A satellite receiver stands on a short mast on the hatch of a survey drone. The hatch is only 0.9 mm polycarbonate, so someone who catches the mast by hand could tear it. Design the backing inside the hatch.

Datum: the centre of the mast's foot, on the outer skin.

- The skin is crowned, with a radius of about 160 mm across the aircraft.
- The foot has a 12 mm spigot that comes 8 mm through the skin, with a cable in it.
- Four self-tapping screws, 2.2 x 13, sit on a rectangle, 22 across the aircraft and 14 along it, and pass first through 4 mm of foot.
- Take 20 N sideways, 105 mm above the skin.
- Inside, stay within a circle of 80 mm and 12 mm below the outer skin.

30 a year, dry air.

A push of 20 N at 105 mm makes 2.1 N m. Across the screws' short pitch of 14 mm that is 150 N, or 75 N a screw, far too local for 0.9 mm sheet.

I spread it with a disc of 70 mm, 2 mm thick, bonded to the skin. It has to follow the crown closely for an even glue line, so I print it in PA12 powder.

The screws need depth. A boss of 32 mm in the middle reaches 9.5 mm below the outer skin. After the foot, 9 mm of screw is left, so about 8 mm cuts thread in the plastic and the tip stays inside the boss.

Pilot holes are 1.8 mm. The centre hole is 12.5 mm, which lets the spigot and its cable through with 0.25 mm all round.

The part in CadQuery (millimetres):

```python
"""Mast washer."""

import math
import cadquery as cq

ROOT_X, ROOT_NOSE, TAIL_Y = 172, -292, 218
ROOT_ABOVE, ROOT_BELOW = 33, 19
UP, DOWN = 1, -1
FOIL = {UP: (0.55, 0.32), DOWN: (0.5, 0.3)}  # bluntness of the nose, and place of the crest along the chord
KEEL_FOIL = {UP: (0.6, 0.42), DOWN: (0.52, 0.4)}  # the same on the centre line
BODY_ROWS = [(-568, 89, 74), (-544, 86, 76), (-480, 73, 69), (-386, 56, 50), (-332, 43, 31), (-308, 35, 21), (ROOT_NOSE, ROOT_ABOVE, ROOT_BELOW), (-276, 31, 17)]
FAIRING = {UP: (-28, 33, 39), DOWN: (55, 17, 34)}  # the pusher's fairing: y at which its straight spine leaves the hull, height at the tail, half width at half height
FAIRING_FULLNESS = 5  # a broad crown, and flanks that sweep out into the wing
BODY_WALL = 0.9
BOND = 0.15
SEAM = 0.5
MAST_Y = -42
MAST_SCREW_PITCH = (22, 14)
MAST_SPIGOT = (12, 8)
MAST_WASHER = (70, 32)
SKIN_WASHER_T = 2
MAST_WASHER_DEPTH = 9.5
TAPPING_PILOT = 1.8


def mix(a, b, f):
    return a + (b - a) * f


def bulge(s, blunt, crest):
    """One side of a wing section at chord fraction s: 0 at both edges and 1 at the crest."""
    return (s / crest) ** blunt * ((1 - s) / (1 - crest)) ** (blunt * (1 - crest) / crest)


def hull(x, s, side):
    """y of the body's skin at span x and chord fraction s, and its distance from the chord plane without the fairing."""
    row, t = divmod(abs(x) * 6 / ROOT_X, 1)
    near = [BODY_ROWS[min(abs(int(row) + k), len(BODY_ROWS) - 1)] for k in (-1, 0, 1, 2)]
    weights = ((1 - t) ** 3, 3 * t ** 3 - 6 * t * t + 4, -3 * t ** 3 + 3 * t * t + 3 * t + 1, t ** 3)  # cubic B-spline
    nose, above, below = (sum(w * r[k] for w, r in zip(weights, near)) / 6 for k in range(3))
    inboard = math.cos(math.pi / 2 * min(abs(x) / ROOT_X, 1)) ** 2
    return mix(nose, TAIL_Y, s), (above if side == UP else below) * bulge(s, *(mix(a, b, inboard) for a, b in zip(FOIL[side], KEEL_FOIL[side])))


NOSE_Y = hull(0, 0, UP)[0]


def keel(y, side):
    """That distance on the centre line."""
    return hull(0, min((y - NOSE_Y) / (TAIL_Y - NOSE_Y), 1), side)[1]


def body(x, s, side):
    """y and z of the body's skin. The fairing fills the hull up to a spine that runs straight on to the tail."""
    (y, high), (start, tail, half) = hull(x, s, side), FAIRING[side]
    if y > start:
        spine = mix(keel(start, side), tail, (y - start) / (TAIL_Y - start))
        high += (spine - keel(y, side)) / (1 + abs(x / half) ** FAIRING_FULLNESS)
    return y, side * (high + (BODY_WALL + BOND) * s)


def inset(form, x, s, side, depth):
    """y and z of the surface that lies depth under the skin, in the plane of x."""
    u, near, step = x, min(max(s, 0.0002), 0.998), 0.0001
    for _ in range(3):
        ys, zs = ((b - a) / (2 * step) for a, b in zip(form(u, near - step, side), form(u, near + step, side)))
        yx, zx = ((b - a) / (2 * step) for a, b in zip(form(u - step, near, side), form(u + step, near, side)))
        normal = (yx * zs - zx * ys, -zs, ys)
        nx, ny, nz = (side * depth * n / math.hypot(*normal) for n in normal)
        y, z = form(u, s, side)
        u = x + nx
    return y - ny, z - nz


def level(form, x, y, side, depth=0.0):
    """The height of that surface over a point of the plan."""
    nose, tail = form(x, 0, side)[0], form(x, 1, side)[0]
    s, found = 0, nose + depth
    for _ in range(6):
        s = min(max(s + (y - found) / (tail - nose), 0), 1)
        found, z = inset(form, x, s, side, depth)
    return z


CHORD_STEPS = [(1 - math.cos(math.pi * k / 30)) / 2 for k in range(31)]
BODY_STATIONS = [(ROOT_X - SEAM) * k / 16 for k in range(-16, 17)]


def chord_line(form, x, side, depth):
    """One side of the section at x, from the leading to the trailing edge."""
    points = [inset(form, x, s, side, depth) for s in CHORD_STEPS]
    points[0], points[-1] = (points[0][0], form(x, 0, side)[1]), (form(x, 1, side)[0], points[-1][1])
    return cq.Edge.makeSpline([cq.Vector(x, *p) for p in points], parameters=list(range(len(points))))


def closed(a, b):
    return cq.Wire.assembleEdges([
        a,
        cq.Edge.makeLine(a.endPoint(), b.endPoint()),
        b,
        cq.Edge.makeLine(b.startPoint(), a.startPoint()),
    ])


def skin(form, stations, side, outer, inner):
    """One half of a shell between two depths, lofted across the span."""
    return cq.Solid.makeLoft([closed(*(chord_line(form, x, side, d) for d in (outer, inner))) for x in stations])


def seat(form, x, y, side):
    """The plane on which a flat foot rests on the skin; z points outward."""
    z = level(form, x, y, side)
    across = cq.Vector(1, 0, level(form, x + 0.5, y, side) - level(form, x - 0.5, y, side)).normalized()
    aft = cq.Vector(0, 1, level(form, x, y + 0.5, side) - level(form, x, y - 0.5, side))
    plane = cq.Plane(origin=(x, y, z), xDir=across, normal=across.cross(aft) * side)
    return cq.Location(plane) * cq.Location((0, 0, 0.02))


MAST_SEAT = seat(body, 0, MAST_Y, UP)
WASHER_DEPTHS = (BODY_WALL + BOND, BODY_WALL + BOND + SKIN_WASHER_T)


def make_mast_washer():
    """Bonded inside the skin: it spreads a hand's force, and has a flat so far under the skin"""
    shell = skin(body, BODY_STATIONS, UP, *WASHER_DEPTHS).moved(MAST_SEAT.inverse)
    outline = cq.Workplane("XY").circle(MAST_WASHER[0] / 2).extrude(15, both=True)
    # the boss ends inside the thickness of the curved washer
    flat = (
        cq.Workplane("XY", origin=(0, 0, -MAST_WASHER_DEPTH))
        .circle(MAST_WASHER[1] / 2)
        .extrude(MAST_WASHER_DEPTH - WASHER_DEPTHS[1] + 0.25)
    )
    # four screws keep the compass pointing ahead
    bores = (
        cq.Workplane("XY")
        .circle(MAST_SPIGOT[0] / 2 + 0.25)
        .rarray(*MAST_SCREW_PITCH, 2, 2)
        .circle(TAPPING_PILOT / 2)
        .extrude(-2 * MAST_WASHER_DEPTH)
    )
    return cq.Workplane(obj=shell).intersect(outline).union(flat).cut(bores)


result = make_mast_washer()
```
